In a gas tap, a pin that moves down must open a safety valve that lies sideways. This part passes the movement on. Datum: the pin's axis, y = 0; the part slides along y.
- Bore: 8 mm. At y = 1.6 mm it narrows in a 118 degree cone to 6 mm; that is the part's rest. From 1.5 mm above its axis the bore is open to the seat of the tap's plug, as far as y = 5.3 mm; the gas leaves there.
- Pin: 3 mm, with a 60 degree point cut off at 1.6 mm. At the end of its stroke its full diameter begins 0.5 mm above the bore's axis.
- Valve disc: shut at y = 13 mm. It must be lifted 1.7 mm against about 3 N, and be left 0.2 mm free at rest.
- A plastic guide, 10 mm long with a 2.96 mm hole, is pressed on and slides in the same bore.
- Greased; natural gas; 200,000 a year.

From rest to full lift the part travels 0.2 + 1.7 = 1.9 mm. The pin's flank ends 1.5 mm from its axis, so the tip has to start at y = -0.4 mm, and the length to the disc is 13.2 mm.

The tip is a 120 degree cone, which matches the pin's 60 degree point. It is cut off at 1 mm, so its upper edge just meets the pin's full diameter at the end of the stroke. The pin then moves 3.3 mm for 1.9 mm of travel, a gentle wedge. The same cone rests on the bore's end.

The sideways push of the pin would tilt a thin rod. So the cone ends in a head of 7.8 mm that rides in the bore with 0.1 mm of play to its wall, right beside the contact. The bore is open above, but holds the head from below and past its widest point. At full lift the head's back is at y = 4.2 mm, so the gas still gets out behind it. Behind it a 3 mm shank takes the guide and reaches the valve disc. On a smooth shank the press would be 3 - 2.96 = 0.04 mm, and the plastic's tolerance and swelling can use that up. So the shank has a fine straight knurl under the guide, rolled up to 3.1 mm over 5 mm of its length, which bites 3.1 - 2.96 = 0.14 mm. It lies under the middle of the guide, and the 2.5 mm of plain shank at each end keep the guide straight.

Brass runs well when greased and doesn't rust. The head holds about as much metal as 10 mm of the shank's wire, so it is cold headed in two blows. The knurl is rolled after that.

The part in FreeCAD (millimetres):

```python
"""Follower, drawn along z from its tip at z = 0 toward the valve disc; at rest the tip is at the brief's y = -0.4."""

from math import radians, tan
import FreeCAD as App
import Part
from FreeCAD import Vector

PIN_D = 3
FOLLOWER_D = 7.8
FOLLOWER_TIP_D = 1
CAM = 30
VALVE_SEAT = 13
GUIDE_AT = 3
KNURL_D = 3.1  # straight knurl, rolled under the middle of the guide
KNURL_AT = GUIDE_AT + 2.5
KNURL_L = 5
KNURL_GROOVES = 24
KNURL_DEPTH = 0.15
LIFT = 1.7
FLOAT = 0.2

SLOPE = tan(radians(CAM))
FOLLOWER_TIP = PIN_D / 2 - LIFT - FLOAT
FOLLOWER_CONE = (FOLLOWER_D - FOLLOWER_TIP_D) / 2 * SLOPE
FOLLOWER_L = VALVE_SEAT - FLOAT - FOLLOWER_TIP
FOLLOWER = [(0, FOLLOWER_L), (PIN_D / 2 - 0.2, FOLLOWER_L), (PIN_D / 2, FOLLOWER_L - 0.2),
            (PIN_D / 2, KNURL_AT + KNURL_L), (KNURL_D / 2, KNURL_AT + KNURL_L), (KNURL_D / 2, KNURL_AT), (PIN_D / 2, KNURL_AT),
            (PIN_D / 2, GUIDE_AT), (PIN_D / 2 + 0.3, GUIDE_AT - 0.3),
            (FOLLOWER_D / 2, GUIDE_AT - 0.3), (FOLLOWER_D / 2, FOLLOWER_CONE), (FOLLOWER_TIP_D / 2, 0), (0, 0)]

# the knurl's 90 degree grooves; the metal they displace makes the ridges
corners = [(KNURL_D / 2 + KNURL_DEPTH, 0), (KNURL_D / 2, KNURL_DEPTH),
           (KNURL_D / 2 - KNURL_DEPTH, 0), (KNURL_D / 2, -KNURL_DEPTH)]
square = Part.makePolygon([Vector(x, y, KNURL_AT) for x, y in corners + corners[:1]])
groove = Part.Face(square).extrude(Vector(0, 0, KNURL_L))
grooves = [groove.rotated(Vector(0, 0, 0), Vector(0, 0, 1), i * 360 / KNURL_GROOVES) for i in range(KNURL_GROOVES)]

profile = Part.makePolygon([Vector(r, 0, z) for r, z in FOLLOWER + FOLLOWER[:1]])
body = Part.Face(profile).revolve(Vector(0, 0, 0), Vector(0, 0, 1), 360)

result = body.cut(grooves).removeSplitter()
Part.show(result)
```
